Drivers climb into the cab over one step on the truck's side, 357 mm above the ground. Design its tread.

Two upright cheeks carry it. Their facing sides are 290 apart, and the tread is welded between them. Measured out from the truck's side wall, the cheeks reach 120 at tread height, and the tread should not stand out past them. Leave a small gap to the side wall for paint.

Load: one foot, 1,500 N, anywhere on it. Boots bring in wet sawdust and grit, which must not stay on the surface. The outer edge should not be sharp against a shin. One per truck, 120 a year.

A flat plate of this span would have to be thick, so I fold a shallow channel from 4 mm S235: 116 wide, 290 long, with both long edges turned down 28 mm. The folds stiffen it, and the outer one puts a rounded edge where the shin is. At 116 wide it stays 2 mm clear of the side wall and 2 mm inside the cheeks' edge.

Twenty-one holes of 14 mm, three across and seven along, let grit and water fall through and give the sole some grip.

Through a row of holes the section still has about 31,300 mm⁴. A foot at mid-span makes 109 N m, which is some 70 MPa at the lower edges of the folds. That is well under the yield of plain S235, which also folds easily.

The blank is laser-cut with its holes, then bent twice.

CAD program (build123d, mm):

```python
"""Step tread. x runs outward from its inner edge, 2 mm off the side wall; its top is z = 0, 357 mm above the ground."""

from build123d import *

BLOCK_OUT = (1280, 1245)  # the cab side is the wider one
STEP_Y = (1595, 1895)
STEP_OUT = 1400
STEP_T = 10
ON = (Align.CENTER, Align.CENTER, Align.MIN)
DOWN = (0, 0, -1)
RIGHT = (1, 0, 0)
BACK = (0, 1, 0)


def outline(*corners):
    """A face through corners (x, y) or (x, y, radius)."""
    with BuildSketch(mode=Mode.PRIVATE) as face:
        Polygon(*[c[:2] for c in corners], align=None)
        for c in corners:
            if len(c) > 2:
                fillet(face.vertices().sort_by_distance((c[0], c[1], 0))[0], c[2])
    return face.sketch


def bent(t, r, *path):
    """The section of a sheet along path, t thick to the left of it, with the inner radius r."""
    points = [Vector(p) for p in path]
    lefts = [Vector(0, 0, 1).cross((b - a).normalized()) for a, b in zip(points, points[1:])]
    near, far = [], []
    for k, p in enumerate(points):
        a, b = lefts[max(k - 1, 0)], lefts[min(k, len(lefts) - 1)]
        q, turn = p + (a + b) * (t / (1 + a.dot(b))), a.cross(b).Z
        radii = [(), ()] if abs(turn) < 1e-6 else [(r + t,), (r,)][::1 if turn > 0 else -1]
        near.append((p.X, p.Y, *radii[0]))
        far.append((q.X, q.Y, *radii[1]))
    return outline(*near, *reversed(far))


def bore(d, starts, way, deep):
    with Locations(*[aim(p, way) for p in starts]):
        Cylinder(d / 2, deep, align=ON, mode=Mode.SUBTRACT)


def aim(at, way):
    """The place whose z points along way."""
    return Location(Plane(at, x_dir=BACK if abs(way[0]) > 0.7 else RIGHT, z_dir=way))


wide, long = STEP_OUT - BLOCK_OUT[0] - 4, STEP_Y[1] - STEP_Y[0] - STEP_T
with BuildPart() as tread:
    extrude(Plane.XZ * bent(4, 5, (wide, -28), (wide, 0), (0, 0), (0, -28)), -long)
    bore(14, [(wide / 2 + 28 * i, long / 2 + 36 * j, 0) for i in (-1, 0, 1) for j in range(-3, 4)], DOWN, 4)

result = tread.part
```
